Eighty of these are wanted a year. Each joins one end of a leaf spring to the frame of a transport cradle.

1. Above it is an aluminium beam 80 mm wide. The beam's underside has two slots for M8 T-nuts, 20 mm either side of its centre line.
2. An M12 bolt lies across the beam, with its centre 45 mm below the underside. It carries either a spring eye or a pair of links. Both are 65.6 mm wide and reach 18 mm from the bolt's centre.
3. The spring pushes up with as much as 1.7 kN standing; allow three times that for shocks. Towing pulls along the beam with up to 1.2 kN.
4. Screw heads, 13 mm across and 8 mm high, must clear whatever hangs on the bolt.
5. It lives on wet, salty quays.

A channel with its web against the beam holds the bolt at both ends. It is laser-cut and bent from 5 mm S235 and zinc-plated: a cheap blank with two bends.

The inside is 66 mm wide, so the spring eye or links have 0.4 mm of play. Outside it is 76 mm, less than the beam's 80 mm, so both cheeks stand under the beam. The bends' outer radius of 10 mm leaves a lever of 7.5 mm, and 2.55 kN a cheek bends the web there with 19 N·m, or 77 MPa.

At 5.1 kN the bolt presses on the two cheeks with 5,100/(2 × 12 × 5) = 43 MPa. Each cheek is 60 mm long and ends in a 30 mm radius round the 12.2 mm hole. A 1.2 kN pull along the beam tips the web about its edge, 30 mm from the screws, and loads the pair with 1.8 kN.

The two 9 mm holes sit over the slots. An inside bend radius of 5 mm leaves the screw heads a flat seat, and they stay 14 mm above the links.

The part in FreeCAD (millimetres):

```python
"""Hanger."""

import FreeCAD as App
import Part
from FreeCAD import Vector

CLEAR = {3: 3.4, 4: 4.5, 5: 5.5, 6: 6.6, 8: 9, 10: 11, 12: 13}
BAR, SLOT_AT = 80, 20  # 40-series profile: two slots a face, for M8 T-nuts
HANGER_T, HANGER_IN, HANGER_L, HANGER_DROP, HANGER_R = 5, 66, 60, 45, 5
SPRING_PIN_HOLE = 12.2

SIDES = (-1, 1)


def round_top(shape, x, z, radius):
    """Round the two edges along y at height z, at -x and x."""
    edges = [
        e for e in shape.Edges
        if abs(e.CenterOfMass.z - z) < 1e-6 and abs(abs(e.CenterOfMass.x) - x) < 1e-6
    ]
    return shape.makeFillet(radius, edges)


x = HANGER_IN / 2 + HANGER_T
y = HANGER_L / 2

# Side outline with round ends to the legs, drawn on the outer face
a, b = Vector(-x, -y, -HANGER_DROP), Vector(-x, -y, 0)
c, d = Vector(-x, y, 0), Vector(-x, y, -HANGER_DROP)
outline = Part.Wire([
    Part.makeLine(a, b),
    Part.makeLine(b, c),
    Part.makeLine(c, d),
    Part.Arc(d, Vector(-x, 0, -HANGER_DROP - y), a).toShape(),
])
hanger = Part.Face(outline).extrude(Vector(2 * x, 0, 0))
hanger = round_top(hanger, x, 0, HANGER_R + HANGER_T)

# Space between the legs
inside = Part.makeBox(HANGER_IN, BAR, BAR, Vector(-HANGER_IN / 2, -BAR / 2, -HANGER_T - BAR))
inside = round_top(inside, HANGER_IN / 2, -HANGER_T, HANGER_R)
hanger = hanger.cut(inside)

# Spring pin through both legs
hanger = hanger.cut(
    Part.makeCylinder(SPRING_PIN_HOLE / 2, BAR, Vector(x, 0, -HANGER_DROP), Vector(-1, 0, 0))
)

# Screw holes to the slots
for side in SIDES:
    hanger = hanger.cut(
        Part.makeCylinder(CLEAR[8] / 2, HANGER_T, Vector(side * SLOT_AT, 0, -HANGER_T))
    )

result = hanger
Part.show(result)
```
